The tray holds four egg cups over boiling water in a pan and lifts out by a central knob on an M4 stud. Datum: the pan's axis.

- Pan: the mouth is 202 mm with a 5 mm rounded edge; its lip is flat from 212 to 216 mm.
- Cups: centres on a 113 mm circle, 90° apart. Each bowl is 64.9 mm across at your upper face and stands on a rim edge of 71.4 mm inside, 73 mm outside. A 6.5 mm round nut hangs 4.3 mm below that face, 43.5 mm from the cup's centre and 105° round from the outward direction. It must stop the cup from turning.
- Lid: it sits on your rim, flat from 201 to 207 mm; its 197.1 mm skirt reaches 6 mm down.

Steam must rise past the cups and condensate drain back. Load: 10 N. Hand washed; 50,000 a year.

A shallow dish does the centring at both joints. Its wall is 201 mm outside, 0.5 mm a side within the pan, and 198.6 mm inside, 0.75 mm a side round the lid's skirt. A flange out to 216 mm rests on the lip. The floor is 8.5 mm below the flange's top, which leaves 2.5 mm under the skirt, enough to clear the 2 mm corner radius.

The openings are 66 mm: 1.1 mm of clearance on the bowl, with the cup's edge landing 2.7 mm outside the hole. A 7.2 mm key hole takes each nut and holds the cup within about a degree. Four 6 mm holes between the cups pass steam and drain water.

The webs between openings are 13.9 mm wide. Lifted at the centre, with 10 N shared by four webs at a 60 mm lever, they see about 45 MPa. Aluminium 5052 at 1.2 mm yields at about 190. It is drawn first and pierced afterwards, then anodised.

The model, in OpenSCAD:

```openscad
// Tray.

$fn = 96;

MOUTH_D = 202;
LIP_D = 216;
TRAY_T = 1.2;
TRAY_DEPTH = 8.5;
TRAY_BEND = 2;
TRAY_R = MOUTH_D / 2 - 0.5;
CUPS = 4;
CUP_CIRCLE = 113;
CUP_TURN = -12;
OPENING_D = 66;
STEAM_D = 6;
STEAM_CIRCLE = 142;
KEY_D = 7.2;  // the round nut under each cup drops in, so a cup seats only one way round
TAB_REACH = 43.5;
TAB_TURN = 105;
M4_HOLE = 4.5;

outer_bend = TRAY_BEND + TRAY_T;

function arc(centre, r, start, end, steps = 24) = [
    for (i = [0 : steps])
        let (a = start + (end - start) * i / steps)
            centre + r * [cos(a), sin(a)]
];

module polar_array(radius, start) {
    for (i = [0 : CUPS - 1])
        rotate(start + i * 360 / CUPS)
            translate([radius, 0, 0])
                children();
}

module key_places() {
    polar_array(CUP_CIRCLE / 2, CUP_TURN)
        rotate(TAB_TURN)
            translate([TAB_REACH, 0, 0])
                children();
}

// Cutter through the whole tray.
module drill(diameter) {
    cylinder(h = 4 * TRAY_DEPTH, d = diameter, center = true);
}

module tray_profile() {
    floor_bend = [TRAY_R - outer_bend, TRAY_BEND];
    lip_bend = [TRAY_R + TRAY_BEND, TRAY_DEPTH - outer_bend];

    polygon(concat(
        [[0, -TRAY_T]],
        arc(floor_bend, outer_bend, -90, 0),
        arc(lip_bend, TRAY_BEND, 180, 90),
        [[LIP_D / 2, TRAY_DEPTH - TRAY_T], [LIP_D / 2, TRAY_DEPTH]],
        arc(lip_bend, outer_bend, 90, 180),
        arc(floor_bend, TRAY_BEND, 0, -90),
        [[0, 0]]
    ));
}

module tray() {
    difference() {
        rotate_extrude($fn = 360) tray_profile();

        drill(M4_HOLE);
        polar_array(CUP_CIRCLE / 2, CUP_TURN) drill(OPENING_D, $fn = 192);
        key_places() drill(KEY_D);
        polar_array(STEAM_CIRCLE / 2, CUP_TURN + 180 / CUPS) drill(STEAM_D);
    }
}

tray();
```
